Bare solder joints hang close above the aluminium floor of a servo's bottom tray. Keep them from shorting to it.

- Tray floor: flat, 11.74 mm wide, with a half-round end. Measured from the tip of that end, a round well for the motor begins at 22.26 mm. The motor nearly fills the well.
- Nearest live parts: two motor tabs, 0.55 mm above the floor, from 21.5 mm onwards. Their insulated wires, 0.7 mm thick, leave the tabs' ends towards the round end, 0.35 mm above the floor, and rise from there.
- A rubber grommet hangs 0.6 mm above the floor at the round end.
- Up to 8.4 V; warm from the motor, dry.
- It must stay put when the tray is turned over for assembly.
- 3,000 a year.

With 0.55 mm under the motor tabs and 0.35 mm under their wires, the barrier has to be thin. Polyester film 0.2 mm thick leaves 0.35 mm of air under the tabs and 0.15 mm under the wires, and insulates far more than 8.4 V.

The film is self-adhesive, so it stays in the tray when that is turned over, and needs no fixing holes through which a joint could touch metal. It is cut to shape in one stroke on a steel-rule die.

The outline follows the tray with 0.2 mm of room all round, so it drops in by hand and does not ride up the walls: 11.34 mm wide, with one half-round end. It is 22 mm long and stops just short of the motor's well, because the motor leaves no play for film there. Centred in its room it would end only 0.06 mm short, so it is laid against the round end, which makes that 0.26 mm. The two corners at the motor's end are rounded to 0.5 mm so that they do not peel.

Laid so, the film reaches only 22 - 21.5 = 0.5 mm in under the tabs. Nearer the motor they hang over bare aluminium, with 0.55 mm of air. That is ample for 8.4 V as long as no solder hangs into it, so the joints must be looked over, and any spike taken off, before the tray goes on.

CAD program (CadQuery, mm):

```python
"""Insulator. Its underside is at z = 0; the tip of the tray's round end is at x = -17.2, and the motor lies towards +X."""

import cadquery as cq

LENGTH = 36
WIDTH = 15
WALL = 0.8
LIP_PLAY = 0.03
ROOM_L, ROOM_W = LENGTH - 2 * WALL, WIDTH - 2 * WALL
BOARD_PLAY = 0.2
FILM_T, FILM_END, FILM_R = 0.2, 5, 0.5  # it ends at the motor

tip_x = -ROOM_L / 2 + BOARD_PLAY
round_r = ROOM_W / 2 - (LIP_PLAY + WALL + BOARD_PLAY)

film = (
    cq.Workplane("XY")
    .moveTo(tip_x + round_r, -round_r)
    .lineTo(FILM_END, -round_r)
    .lineTo(FILM_END, round_r)
    .lineTo(tip_x + round_r, round_r)
    .threePointArc((tip_x, 0), (tip_x + round_r, -round_r))
    .close()
    .extrude(FILM_T)
    .edges("|Z and >X")
    .fillet(FILM_R)
)

result = film
```
